Two of these short shafts pass the drive round a robot's wrist joint, each with a bevel gear at one end and a spur gear at the other. Taking the bevel gear's apex as datum, that gear (15 mm bore, 5 mm key) spans 17.4 to 34 mm, and a 2 mm shim behind it sets the mesh. Ball bearings of 20 x 42 x 12, with inner rings 27 across, lie at 44 to 56 and 72 to 84. The spur gear, 18 bore with a 6 mm key, spans 91 to 109. Expect 32 N m peaks at about 4,100 rpm, and 3,000 shafts a year.

The bearings fix the layout: a shoulder 16 mm long fills the space between them and locates both. At 25 mm across it stays below the 27 mm inner rings.

Diameters fall away on both sides, from 20 at the bearings to 15 for the bevel gear and 18 for the spur gear, so each part slides over the smaller seats before it is pressed home. The bevel end stops 0.6 mm short of the gear's face. A washer and an M4 screw in the end then pull gear and shim tight against the step. The spur gear holds by its press fit and key.

The shaft is turned from 42CrMo4 bar, 93 mm long, and ground on its seats. At the small keyway a 12 mm round remains, which sees 94 MPa at 32 N m.

The model, in CadQuery:

```python
"""Cross shaft. Its bevel end lies on z = 0, which is 18 mm from the bevel gear's apex; z runs toward the spur gear."""

import cadquery as cq

BEARING_FIT = 0.01
BREAK = 0.5
PITCH = {4: 0.7}
KEYS = {5: (5, 3, 2.3), 6: (6, 3.5, 2.8)}  # DIN 6885, by width: height, depth in the shaft, depth in the hub


def key_seat(shaft, z, width, length):
    """DIN 6885 A, on the +x side of a shaft."""
    height, depth, _ = KEYS[width]
    return cq.Workplane("YZ", origin=(shaft / 2 - depth, 0, z)).slot2D(length, width, 90).extrude(height)


def end_thread(screw):
    depth, lead = 2.5 * screw, PITCH[screw]
    core = cq.Workplane("XY").circle((screw - lead) / 2).extrude(depth + 2.5 * lead)
    return cq.Workplane("XY").circle(screw / 2).extrude(depth).union(core)


SHIM = 2  # behind each bevel gear; the fitter picks it, in steps of 0.05, to set the gear in mesh
MITRE_SEAT = 16  # a shaft ends just short of its gear's face, so that the end washer bears on the gear

bevel, journal, collar, spur = 15 / 2, (20 + BEARING_FIT) / 2, 25 / 2, 18 / 2
z1 = MITRE_SEAT + SHIM
z2 = z1 + 20
z3 = z2 + 16
z4 = z3 + 19
z5 = z4 + 20

result = (
    cq.Workplane("XZ")
    .polyline([
        (0, 0),
        (bevel - BREAK, 0), (bevel, BREAK), (bevel, z1),
        (journal - BREAK, z1), (journal, z1 + BREAK), (journal, z2),
        (collar - BREAK, z2), (collar, z2 + BREAK), (collar, z3 - BREAK), (collar - BREAK, z3),
        (journal, z3), (journal, z4 - BREAK), (journal - BREAK, z4),
        (spur, z4), (spur, z5 - BREAK), (spur - BREAK, z5),
        (0, z5),
    ])
    .close()
    .revolve(360, (0, 0), (0, 1))
    .cut(key_seat(15, MITRE_SEAT / 2, 5, 12))
    .cut(key_seat(18, 83, 6, 14))
    .cut(end_thread(4))
)
```
